Here is the joint housing between a robot's lower arm and forearm. Datum: the elbow axis (J3), where it crosses the arm's mid-plane; near means toward the lower arm.

- J3 reducer: flange 145 mm on a face 68 near, spigot 124 × 18 deep, twelve M6 on 135.
- J3 motor: flange 80, pilot 70, four M5 on 90, on a face 18 near, with its body running to the far side.
- Forearm axis (J4): 115 above, pointing forward. Its reducer has a flange of 110 on a face 236 forward, spigot 86, eight M4 on 100.
- J4 motor: flange 60, 101 to the far side and 80 up, starting 98 forward, held by a plate with four M5 at 86 × 40. A belt 72 to 82 forward links it to a hollow shaft, carried there in a 40 × 52 × 7 bearing.
- A stop pad on the lower arm, 73 to 99 near and 92 from J3, pushes with 13 kN.
- A conduit clamp hangs below on one M6. Pads for a dress pack have four M6 on top and two on the near side. Gauge pins of 6 and 4 mm set J3 and J4 to zero.

Peak torque at J3 is 412 Nm. Its weight loads the shoulder, so keep it light. 300 a year.

Two crossing axes, two motors and a belt in one light housing call for a casting. A356, sand cast, keeps the weight down, and a core makes the middle hollow.

The mould parts on the arm's mid-plane, with 1.1 to 1.5° of draft to both sides. The J3 seat is a disc 156 mm across; behind it the barrel narrows to 116 mm round the motor's pilot. Barrel, seat and the web beside them lie wholly near of the mid-plane, so the mould can't be drawn unless a second core, outside the part, fills the space behind them. The web's top edge lies 3 mm below the body's: level with it, the web would overhang by 2 mm, since the body has leaned and rounded in there, and would lock in the mould. The far wall of the body is 10 to 12 mm thick where it is flat, and 7 mm at its thinnest, where the round J4 barrel stands out of it.

At the rear, a pocket 30 mm deep holds pulleys and belt, inside a rim 9 mm wide that a flat cover can close. The bearing's seat opens from the floor of this pocket, so belt pull is carried close to the pulley. It is 9 mm deep: the bearing starts 1 mm in and has 1 mm behind it, so it can't fight the reducer over the shaft's position.

The stop lug is 24 mm wide and about 37 long. With 13 kN acting 17 mm above its root, it sees 40 MPa. A sharp corner at that root would add to the stress, so it has a radius of 3 mm.

Faces, spigot bores and belt pocket are milled from the cast skin.

CAD program (CadQuery, mm):

```python
"""Elbow."""

import math
import cadquery as cq

J4_UP = 115
TOP, SIDE, FRONT = cq.Plane.named("XY"), cq.Plane.named("XZ"), cq.Plane.named("YZ")
CENTRE = [(0, 0)]
STOCK = 3  # on machined faces of castings
DRAFT = 1.5
LEAD = 0.5  # lead-in chamfers
RAMP, RAMP_ANGLE = 2, 30  # the lead-in for an O-ring of 3 cord
TIGHT = 0.02  # off the seat of a bearing or a dowel
PITCH = {3: 0.5, 4: 0.7, 5: 0.8, 6: 1, 8: 1.25, 10: 1.5, 12: 1.75, 16: 2, 20: 2.5}
TAP_DRILL = {3: 2.5, 4: 3.3, 5: 4.2, 6: 5, 8: 6.8, 10: 8.5, 12: 10.2, 16: 14, 20: 17.5}
ZERO_D, SMALL_ZERO_D = 6, 4  # with an axis at home, a gauge pin enters a reamed hole in each of its two links
OVERRUN = 2  # degrees from a limit of J1, J2 or J3 to its buffer
DRILL_POINT = 140


def polar(radius, angle, centre=(0, 0)):
    return centre[0] + radius * math.cos(math.radians(angle)), centre[1] + radius * math.sin(math.radians(angle))


def circle_of(count, d, first=0):
    return [polar(d / 2, first + 360 * k / count) for k in range(count)]


def corners(du, dv):
    return [(a * du, b * dv) for a, b in ((1, 1), (-1, 1), (-1, -1), (1, -1))]


def disc(d, centre=(0, 0)):
    return [(*centre, d / 2)]


def oblong(u0, u1, v0, v1, r):
    return [(u1 - r, v1 - r, r), (u0 + r, v1 - r, r), (u0 + r, v0 + r, r), (u1 - r, v0 + r, r)]


def slot(du, dv, width, centre=(0, 0)):
    return [(centre[0] + way * du / 2, centre[1] + way * dv / 2, width / 2) for way in (1, -1)]


def sector(inner, outer, first, last, r=5):
    """A lug between two radii, whose flat ends lie on the rays at first and last."""
    ends = ((first, inner + r, 1), (first, outer - r, 1), (last, outer - r, -1), (last, inner + r, -1))
    return [(*polar(way * r, ray + 90, polar(radius, ray)), r) for ray, radius, way in ends]


def grown(pegs, by):
    return [(u, v, r + by) for u, v, r in pegs]


MOTOR_THICK, MOTOR_PILOT, MOTOR_CIRCLE, PILOT_HIGH = 8, 70, 90, 3
J3_THICK, J3_SPIGOT, J3_SUNK, J3_REACH = 20, 124, 18, 35  # the reducers
J4_THICK, J4_SPIGOT = 10, 86
PILOT_DEPTH = 4
SEAL_BORE, SEAL_CORD = 71, 1.5  # an O-ring that lies in a step at a bore's mouth, and is squeezed by a quarter
SEAL_DEEP, SEAL_STEP = round(0.75 * SEAL_CORD, 2), SEAL_BORE + 2.3 * SEAL_CORD
PLUG_D = 8  # grease inlets and outlets

J3_FACE, J3_MOTOR_FACE = 68, 18
J3_ARM_FACE = J3_FACE + J3_REACH
J3_LIMITS = (-170, 85)
PAD_LENGTH = 44
PAD_W = 22
PAD_TAP = 6
J3_LUG = (22, 45)  # the rays that bound the elbow's lug
STOP_RADIUS, STOP_WIDE, STOP_SEAT = 92, 24, J3_ARM_FACE - PILOT_DEPTH
STOP_FIRST, STOP_LAST = J3_LUG[1] - J3_LIMITS[0] + OVERRUN, J3_LUG[0] - J3_LIMITS[1] - OVERRUN + 360
J3_ZERO = polar(STOP_RADIUS + 2, (STOP_FIRST + STOP_LAST) / 2)
J3_R, J3_NECK_R, WEB_IN, ELBOW_TOP = 78, 58, 46, 182
J3_SEAT = SIDE.location * cq.Location((0, 0, J3_FACE))
J3_MOTOR = SIDE.location * cq.Location((0, 0, J3_MOTOR_FACE), (1, 0, 0), 180) * cq.Location((0, 0, 0), (0, 0, 1), -90)  # its plugs look down
J4_AT, J4_BACK, J4_FACE, J4_R, SEAM_R = (0, J4_UP), 68, 236, 58, 65
J3_EAR = [(*J3_ZERO, 10), (0.7 * J3_ZERO[0], 0.7 * J3_ZERO[1], 16)]
J4_ZERO_X = J4_FACE - 6  # a gauge with two pins spans the seam
WEB = [(0, 0, J3_R - 2), (104, 46, 12), (180, ELBOW_TOP - 12, 9), (82, ELBOW_TOP - 12, 9)]  # its top is 3 below the body's, which has leaned and rounded in by 2 where the web begins
ELBOW_BODY = [(76, 6, 14), (205, 70, 20), (180, ELBOW_TOP - 14, 14), (76, ELBOW_TOP - 14, 14)]
ELBOW_PADS_X, ELBOW_PAD_TOP, SIDE_PAD, SIDE_PAD_FACE = (92, 164), 190, (122, 160), 71
J4_SEAT = FRONT.location * cq.Location((*J4_AT, J4_FACE))
J4_MOTOR_AT, BELT_FLOOR, BELT_CASE_FRONT, PLATE_T = (101, 80), 98, 108, 3
J4_MOTOR = FRONT.location * cq.Location((*J4_MOTOR_AT, BELT_FLOOR))
BELT_ROOM = [(*J4_AT, 36), (22, 55, 11), (148, 58, 11), (148, 102, 11)]
BELT_CASE, REAR_T = grown(BELT_ROOM, 9), 4
REAR_FACE = J4_BACK - REAR_T
REAR_POINTS = [polar(40.5, 100, J4_AT), polar(40.5, 205, J4_AT), (30, 39.7), (146, 42.4), (163.5, 80), (146, 118.2)]
J4_BEARING, J4_BEARING_AT = (40, 52, 7), BELT_FLOOR + 1  # 6808 with C3 play, for two tight seats
J4_BEARING_ROOM = 1  # behind the outer ring: the bearing stops on the shaft's shoulder, and the reducer alone locates the shaft
J4_BEARING_FLOOR = J4_BEARING_AT + J4_BEARING[2] + J4_BEARING_ROOM
(U0, V0, R0), (U1, V1, R1) = ELBOW_BODY[:2]
BELLY = math.degrees(math.atan2(V1 - V0, U1 - U0) + math.asin((R0 - R1) / math.hypot(U1 - U0, V1 - V0)))  # the slope of the elbow's underside
ELBOW_CLAMP = (
    cq.Location((U0, 0, V0), (0, 1, 0), -BELLY)
    * cq.Location((0, 0, -R0), (1, 0, 0), 180 - DRAFT)
    * cq.Location((101, 34, 0), (0, 0, 1), 145)
)


def band(pegs):
    """For each peg: where the band meets it, the middle of its arc, and where the band leaves it."""
    leave = [math.atan2(b[1] - a[1], b[0] - a[0]) - math.acos((a[2] - b[2]) / math.dist(a[:2], b[:2])) for a, b in zip(pegs, pegs[1:] + pegs[:1])]
    arcs = []
    for (u, v, r), first, last in zip(pegs, leave[-1:] + leave, leave):
        turn = (last - first) % math.tau
        arcs.append([(u + r * math.cos(first + turn * k), v + r * math.sin(first + turn * k)) for k in (0, 0.5, 1)])
    return arcs


def outline(pegs, at, w):
    sketch = cq.Workplane(at).workplane(offset=w)
    if len(pegs) == 1:
        u, v, r = pegs[0]
        return sketch.moveTo(u, v).circle(r)
    arcs = band(pegs)
    sketch = sketch.moveTo(*arcs[0][0]).threePointArc(*arcs[0][1:])
    for start, middle, end in arcs[1:]:
        sketch = sketch.lineTo(*start).threePointArc(middle, end)
    return sketch.close()


def softened(solid, at, radii):
    """Rounds the edges of its lowest and its highest face."""
    for highest, r in zip((False, True), radii):
        if r:
            solid = solid.faces(cq.selectors.DirectionMinMaxSelector(at.zDir, highest)).edges().fillet(r)
    return solid


def prism(pegs, w0, w1, at=TOP, edges=(0, 0)):
    return softened(outline(pegs, at, w0).extrude(w1 - w0), at, edges)


def drafted(pegs, w0, w1, edges=(0, 0)):
    """A prism on SIDE that has its full outline at the parting, w = 0, or at its end next to it, and leans in from there."""
    full = min(max(0, w0), w1)
    wires = [outline(grown(pegs, -abs(w - full) * math.tan(math.radians(DRAFT))), SIDE, w).val() for w in sorted({w0, full, w1})]
    return softened(cq.Workplane(obj=cq.Solid.makeLoft(wires, True)), SIDE, edges)


def spun(points):
    """Turns a profile of (radius, w) about the z axis."""
    return cq.Workplane("XZ").polyline(points).close().revolve(360, (0, 0, 0), (0, 1, 0)).val()


def turned(line, at=TOP, centre=(0, 0)):
    """The solid inside a line of (diameter, w)."""
    solid = spun([(0, line[0][1]), *((d / 2, w) for d, w in line), (0, line[-1][1])])
    return cq.Workplane(obj=solid.moved(at.location * cq.Location((*centre, 0))))


def fitted(d, top, floor, at, centre=(0, 0), deep=LEAD, wide=LEAD):
    """A bore that locates something, and has a lead-in."""
    way = math.copysign(1, top - floor)
    return turned([(d, floor), (d, top - way * deep), (d + 2 * wide, top)], at, centre)


def drilled(at, points, d, mouth, end, thread=0):
    """Like holes from w = mouth to w = end; thread is the tapped length."""
    way, depth = math.copysign(1, mouth - end), abs(mouth - end)
    r = (TAP_DRILL[d] if thread else d) / 2
    top = [(d / 2, 0), (d / 2, -thread), (r, -thread)] if thread else [(r, 0)]
    tool = spun([(0, 0), *top, (r, -depth), (0, -depth - r / math.tan(math.radians(DRILL_POINT / 2)))])
    places = [at * cq.Location((u, v, mouth), (1, 0, 0), 90 - 90 * way) for u, v in points]
    return cq.Compound.makeCompound([tool.moved(place) for place in places])


def tapped(at, points, d, length, head, face=0, through=0):
    """Holes for cap screws whose heads bear at w = head, and whose tapped holes begin at w = face."""
    way = math.copysign(1, head - face)
    thread = through + 2 * PITCH[d] if through else math.ceil(length - abs(head - face) + 2 * PITCH[d])
    return drilled(at, points, d, face, face - way * (thread + 2 * PITCH[d]), thread)


def plug_hole(angle, w, outside, inside):
    """A radial grease way in a joint's barrel."""
    way = SIDE.toWorldCoords((*polar(1, angle), 0))
    at = cq.Plane(SIDE.toWorldCoords((0, 0, w)), (0, 1, 0), way)
    return drilled(at.location, CENTRE, PLUG_D, outside, inside, 12)


def blended(body, boss, r):
    """Joins a boss to the body, and rounds the edges where they meet."""
    old = cq.Compound.makeCompound(body.edges().vals() + boss.edges().vals())
    return (
        body.union(boss)
        .edges()
        .filter(lambda e: cq.Vertex.makeVertex(*e.positionAt(0.4).toTuple()).distance(old) > 0.001)
        .fillet(r)
    )


def belt_case():
    """Its front and back lean in by 0.02 to each side of y = 0."""
    back, front, y = J4_BACK - 5.8, BELT_CASE_FRONT + 3, 200
    lean = 0.02 * y
    sides = (
        cq.Workplane("XY")
        .polyline([(back, 0), (back + lean, -y), (front - lean, -y), (front, 0), (front - lean, y), (back + lean, y)])
        .close()
        .extrude(250)
    )
    return prism(BELT_CASE, J4_BACK - 8, BELT_CASE_FRONT + 5, FRONT).intersect(sides)


def elbow_outside():
    body = drafted(WEB, WEB_IN, J3_FACE - 1, edges=(0, 4))
    body = body.union(drafted(disc(2 * J3_R), WEB_IN - 6, J3_FACE + STOCK, edges=(4, 0)))
    body = blended(body, drafted(disc(2 * J3_NECK_R), J3_MOTOR_FACE - STOCK, WEB_IN), 4)
    body = body.union(drafted(ELBOW_BODY, -40, WEB_IN + 6, edges=(12, 10)))
    body = body.union(turned([(2 * J4_R - 8, 110), (2 * J4_R, 150), (2 * J4_R + 2, 190), (2 * SEAM_R - 2, 218), (2 * SEAM_R, 226), (2 * SEAM_R, J4_FACE + 2), (60, J4_FACE + 4.5)], FRONT, J4_AT))
    body = body.union(belt_case())
    lug = sector(STOP_RADIUS - STOP_WIDE / 2 + 1, STOP_RADIUS + STOP_WIDE / 2 + 1, *J3_LUG)
    body = blended(body, drafted(lug, WEB_IN + 8, STOP_SEAT - 5, edges=(0, 2)), 3)  # the stop lug's root, which takes the blow
    body = body.union(drafted(J3_EAR, WEB_IN, J3_FACE - 1))
    body = blended(body, drafted(slot(32, 0, 19, SIDE_PAD), WEB_IN + 8, SIDE_PAD_FACE + STOCK), 3)
    for x in ELBOW_PADS_X:
        pad = oblong(x - PAD_W / 2, x + PAD_W / 2, ELBOW_TOP - 16, ELBOW_PAD_TOP + 4.5, 4)
        body = blended(body, drafted(pad, -32, 32, edges=(3, 3)), 4)
    return body


def elbow_room():
    return (
        prism(disc(96, J4_AT), BELT_CASE_FRONT + 4, J4_FACE - 22, FRONT, edges=(8, 6))
        .union(prism([(122, 48, 9), (190, 80, 9), (170, 160, 9), (122, 160, 9)], -30, WEB_IN - 4, SIDE, edges=(7, 7)))
        .union(prism([(81, 19, 7), (184, 66, 7), (126, 46, 7)], -28, WEB_IN - 6, SIDE, edges=(5, 5)))
        .union(prism(disc(78, J4_AT), J4_FACE - 30, J4_FACE + 35, FRONT))
        .union(prism(disc(42, J4_AT), J4_BACK, 130, FRONT))
        .union(prism(grown(BELT_ROOM, -STOCK), J4_BACK - 30, BELT_FLOOR - STOCK, FRONT))
    )


def elbow_bore():
    return prism(disc(J3_SPIGOT - 10), J3_FACE - J3_SUNK + 2, J3_FACE + 30, SIDE).union(prism(disc(62), 0, J3_FACE, SIDE))


SEAL_FLOOR = J3_MOTOR_FACE + SEAL_DEEP
ELBOW_CUTS = [
    prism(disc(2 * J3_R), J3_FACE + STOCK, J3_FACE, SIDE),
    fitted(J3_SPIGOT, J3_FACE, J3_FACE - J3_SUNK - 1, SIDE, deep=RAMP, wide=RAMP * math.tan(math.radians(RAMP_ANGLE))),
    prism(disc(118), J3_MOTOR_FACE - STOCK, J3_MOTOR_FACE, SIDE),
    # the O-ring's step and the pilot's bore
    prism(disc(SEAL_STEP), J3_MOTOR_FACE, SEAL_FLOOR, SIDE),
    fitted(MOTOR_PILOT, SEAL_FLOOR, J3_MOTOR_FACE + PILOT_HIGH + 1, SIDE),
    prism(slot(32, 0, 26, SIDE_PAD), SIDE_PAD_FACE + STOCK, SIDE_PAD_FACE, SIDE),
    prism(disc(156, J4_AT), J4_FACE + 5, J4_FACE, FRONT),
    fitted(J4_SPIGOT, J4_FACE, J4_FACE - 24, FRONT, J4_AT),
    prism(grown(BELT_CASE, 0.5), J4_BACK - 6, J4_BACK, FRONT),
    prism(BELT_ROOM, J4_BACK, BELT_FLOOR, FRONT),
    prism(oblong(J4_MOTOR_AT[0] - 34, J4_MOTOR_AT[0] + 34, J4_MOTOR_AT[1] - 31.5, J4_MOTOR_AT[1] + 31.5, 6.5), BELT_FLOOR, BELT_CASE_FRONT + 4, FRONT),
    fitted(J4_BEARING[1] - TIGHT, BELT_FLOOR, J4_BEARING_FLOOR, FRONT, J4_AT),
    prism(disc(49, J4_AT), J4_BEARING_FLOOR, BELT_CASE_FRONT + 5, FRONT),
    prism(oblong(70, 186, -50, 50, 11), ELBOW_PAD_TOP + 5, ELBOW_PAD_TOP, TOP),
]
ELBOW_HOLES = [
    tapped(J3_SEAT, circle_of(12, 135, 15), 6, 30, J3_THICK),
    drilled(SIDE.location, [J3_ZERO], ZERO_D, J3_FACE - 1, WEB_IN - 2),
    tapped(J3_MOTOR, circle_of(4, MOTOR_CIRCLE, 45), 5, 16, MOTOR_THICK),
    tapped(J4_SEAT, circle_of(8, 100, 22.5), 4, 20, J4_THICK),
    tapped(J4_MOTOR, corners(43, 20), 5, 10, -PLATE_T, through=12),
    tapped(FRONT.location, REAR_POINTS, 4, 10, REAR_FACE, J4_BACK),
    drilled(SIDE.location, [(u, v) for u, v, _ in slot(32, 0, 18, SIDE_PAD)], PAD_TAP, SIDE_PAD_FACE, SIDE_PAD_FACE - 12, 10),
    drilled(TOP.location, [(x, y) for x in ELBOW_PADS_X for y in (-PAD_LENGTH / 2, PAD_LENGTH / 2)], PAD_TAP, ELBOW_PAD_TOP, ELBOW_PAD_TOP - 12, 10),
]
ELBOW_PLUGS = [plug_hole(angle, 29, J3_NECK_R + 0.5, 28) for angle in (180, 270)]
ELBOW_ZERO = drilled(SIDE.location, [(J4_ZERO_X, J4_UP)], SMALL_ZERO_D, -SEAM_R, 5 - SEAM_R)
CLAMP_HOLE = tapped(ELBOW_CLAMP, [(0, 27)], 6, 12, 3)

elbow = elbow_outside().cut(elbow_room()).cut(elbow_bore())
for tool in (*ELBOW_CUTS, *ELBOW_HOLES, *ELBOW_PLUGS, ELBOW_ZERO, CLAMP_HOLE):
    elbow = elbow.cut(tool)

result = elbow
```
